Inside a robot's roll joint, a torch cable and a wiring sleeve pass through a shaft that spins at up to 3,400 rpm. They must never touch it. Design the lining between them; it turns with the forearm.

Datum is the reducer's output face, forward positive. The spinning bore is 48 mm from −3 to −115, then 52 mm to the pulley's end at −125. The heads of the pulley's four screws spin behind it, from 51.5 to 62.5 mm across and back to −128.2. Behind them the wiring sleeve turns off sideways, to a clamp 54 mm from the axis at −139. The output ring, which turns with the forearm, has a 56.4 mm bore and bolts against the forearm at 0. The forearm offers a recess 60.5 across from 0 to +3, then a 52 H7 bore to +16, opening into free space.

The cable's 24 mm end boot and the 9 mm sleeve must pass side by side. Both twist by 150° each way and rub on whatever surrounds them. We build 1,200 a year.

Cables rub here all day, so the lining is acetal: it is slippery and doesn't wear their jackets. It is a plain round part and is turned in two chuckings.

The tube is 46 mm outside and 40 inside. That leaves 1 mm all round to the spinning 48 mm bore, a 3 mm wall, and more than the 33 mm that boot and sleeve need together. It runs back to −131, past the end of the pulley, so no spinning bore is exposed. That also puts its lip 2.8 mm past the pulley's screw heads. If the tube ended at −127, the heads would spin 1.2 mm beyond its mouth, and a sleeve pulled tight over the lip could touch them. Both mouths are flared, the front one to 47 mm, where the cables bend out.

The front end is 52.08 mm and presses into the forearm's 52 mm bore. A 60 mm flange, 2.8 thick, lies in the 3 mm recess. The output ring overlaps it by 1.8 mm all round, so the tube can't creep out and needs no screws.

The part in build123d (millimetres):

```python
"""Guard tube. The reducer's output face, the brief's datum, lies at z = 156, and forward is +z."""

import math
from typing import NamedTuple
from build123d import *

X, Y, Z = Vector(1, 0, 0), Vector(0, 1, 0), Vector(0, 0, 1)
CENTRE = (0, 0)
R_OUTPUT = 156
ROOT_SEAT = 172
ROOT_BORE = 52
GUARD_FLANGE, GUARD_FLANGE_T = 60, 3  # trapped between the forearm and the R reducer


def spot(axis, level, u, v):
    """The point (u, v) of a view along axis, at that level."""
    return Vector(level, u, v) if axis.X else Vector(u, level, v) if axis.Y else Vector(u, v, level)


def on(axis, level, centre=CENTRE):
    return Plane(spot(axis, level, *centre), x_dir=Y if axis.X else X, z_dir=axis)


def corners(outline, inset=0.0, least=3):
    """Start, middle, end and signed radius of each corner of an outline of (u, v, radius), moved inward by inset."""
    points, out = [Vector(c[0], c[1]) for c in outline], []
    sense = math.copysign(1, sum(a.cross(b).Z for a, b in zip(points, points[1:] + points[:1])))
    for k, p in enumerate(points):
        a, b = (p - points[k - 1]).normalized(), (points[(k + 1) % len(points)] - p).normalized()
        turn = math.atan2(a.cross(b).Z, a.dot(b))
        side, middle = math.copysign(1, turn), Z.cross(a + b).normalized()
        r = max(outline[k][2] - inset * sense * side, least if inset else 0) if len(outline[k]) > 2 else 0
        p += middle * (sense * inset / math.cos(turn / 2))
        leg = r * abs(math.tan(turn / 2))
        out.append((*((q.X, q.Y) for q in (p - a * leg, p + middle * (side * r * (1 / math.cos(turn / 2) - 1)), p + b * leg)), side * r))
    return out


def rim(outline, axis=Z, level=0.0, inset=0.0):
    """An outline of lines and arcs as a wire."""
    arcs, edges = [[spot(axis, level, *p) for p in corner[:3]] for corner in corners(outline, inset)], []
    for arc, following in zip(arcs, arcs[1:] + arcs[:1]):
        if (arc[2] - arc[0]).length > 1e-6:
            edges.append(Edge.make_three_point_arc(*arc))
        edges.append(Edge.make_line(arc[2], following[0]))
    return Wire(edges)


def turned(profile, axis=Z, centre=CENTRE):
    """A profile of (radius, level) or (radius, level, corner radius) revolved about an axis."""
    plane = on(axis, 0, centre)
    with BuildPart() as part:
        with BuildSketch(Plane(plane.origin, x_dir=plane.x_dir, z_dir=-plane.y_dir)):
            add(Face(rim(profile)))
        revolve(axis=Axis(plane.origin, axis))
    return part.part


class Lathe(NamedTuple):
    """Outside and inside of a turned piece as (diameter, z), with z rising."""
    outside: list
    inside: list


# The back lip stands 2.8 past the heads of the pulley's screws, which spin round it
GUARD_TUBE_SHAPE = Lathe([(45, 25), (46, 25.5), (46, R_OUTPUT + 0.2), (GUARD_FLANGE, R_OUTPUT + 0.2), (GUARD_FLANGE, R_OUTPUT + GUARD_FLANGE_T),
                          (ROOT_BORE + 0.08, R_OUTPUT + GUARD_FLANGE_T), (ROOT_BORE + 0.08, ROOT_SEAT), (ROOT_BORE - 1, ROOT_SEAT + 2)],
                         [(43, 25), (40, 26.5), (40, ROOT_SEAT - 2), (47, ROOT_SEAT + 2)])
shape = GUARD_TUBE_SHAPE

result = turned([(d / 2, z) for d, z in shape.outside + shape.inside[::-1]])
```
